Twelve small geared drives in a robot each need an output flange, so 360 a year. Let z = 0 be the housing's front face, with z pointing out. The gear carrier ends in a flat shoulder at z = -9, from which a steel hexagon of 15 mm across flats, its corners rounded to a radius of 2.1 mm, rises to z = 3.5, with an M5 thread in its end. Round it sits the bearing's inner ring, 25 mm bore and 8 mm wide, lying on that shoulder; it must be clamped without play. The housing's opening is 37 mm wide and its rim stands 1.5 mm proud. The driven arm part bolts on at z = 7 with six M3 on a 30 mm circle, an 18 mm pilot 2 mm high and a 3 mm dowel. The peak torque is 54.5 N m.

The torque comes in through a 15 mm hexagon and leaves through a bolted face, so one turned piece does both, with the hexagon milled into its back. At 54.5 N m the edges of the hexagon's faces press with about 230 MPa over 12.3 mm of length. That is close to the yield of 6061, so I use 7075.

A 25 mm journal fills the bearing's inner ring and stops 0.2 mm short of the carrier. When the central M5 screw is tightened, the ring is therefore what gets clamped, between the carrier and a 29 mm shoulder. The screw is countersunk, so it stays inside the 18 mm pilot.

The head is 36 mm across. It turns inside the housing's 37 mm opening with 0.5 mm all round, which keeps the drive short. It is 7.5 mm thick, and the M3 threads run right through it.

CAD program (CadQuery, mm):

```python
"""Output flange S. Its journal ends 0.2 short of the carrier, so that the centre screw clamps the bearing's inner ring between the two."""

import math
import cadquery as cq

CLEAR = {2: 2.4, 2.2: 2.4, 2.5: 2.9, 2.9: 3.4, 3: 3.4, 4: 4.5, 5: 5.5, 6: 6.6}
LEAD_IN = 0.4
SLIP = 0.04

bore, width = 25, 8  # output bearing
m = 3  # screws of the bolt circle
pcd, count = 30, 6  # the flange's bolt circle and count
flange = 36
pilot = 18
out = 7  # height of the flange's face
face = 9  # the housing's front wall
under = -0.5  # underside of the flange's head
hexagon = 15  # the carrier's stub
centre_m = 5  # the screw that draws flange and carrier onto the bearing's inner ring

FLANGE_WEB = 3
STUB_CORNER = 2.1
PILOT_HEIGHT, DOWEL = 2, (3, 6)


def disc(d, z0, z1):
    return cq.Workplane("XY", origin=(0, 0, z0)).circle(d / 2).extrude(z1 - z0)


journal = disc(bore + 0.01, 0.2 - face, width - face).faces("<Z").edges().chamfer(LEAD_IN)
shoulder = disc(bore + 4, width - face, under)
head = disc(flange, under, out).edges("%CIRCLE").chamfer(0.3)
spigot = disc(pilot - SLIP, out, out + PILOT_HEIGHT).faces(">Z").edges().chamfer(LEAD_IN)
blank = journal.union(shoulder).union(head).union(spigot)

# the carrier's stub drives it
stub = (
    cq.Workplane("XY", origin=(0, 0, -face))
    .polygon(6, 2 * hexagon / math.sqrt(3))
    .extrude(face + out - FLANGE_WEB)
    .edges("|Z")
    .fillet(STUB_CORNER)
)

dowel_angle = math.radians(180 / count)

result = (
    blank.cut(stub)
    .faces(">Z")
    .workplane()
    .cskHole(CLEAR[centre_m], 2.3 * centre_m, 90)
    .faces(">Z")
    .workplane(offset=-PILOT_HEIGHT)
    .polarArray(pcd / 2, 0, 360, count)
    .circle(m / 2)
    .cutBlind(under - out)
    .faces(">Z")
    .workplane(offset=-PILOT_HEIGHT)
    .moveTo(pcd / 2 * math.cos(dowel_angle), pcd / 2 * math.sin(dowel_angle))
    .circle((DOWEL[0] - 0.02) / 2)
    .cutBlind(-DOWEL[1] / 2 - 1.5)
)
```
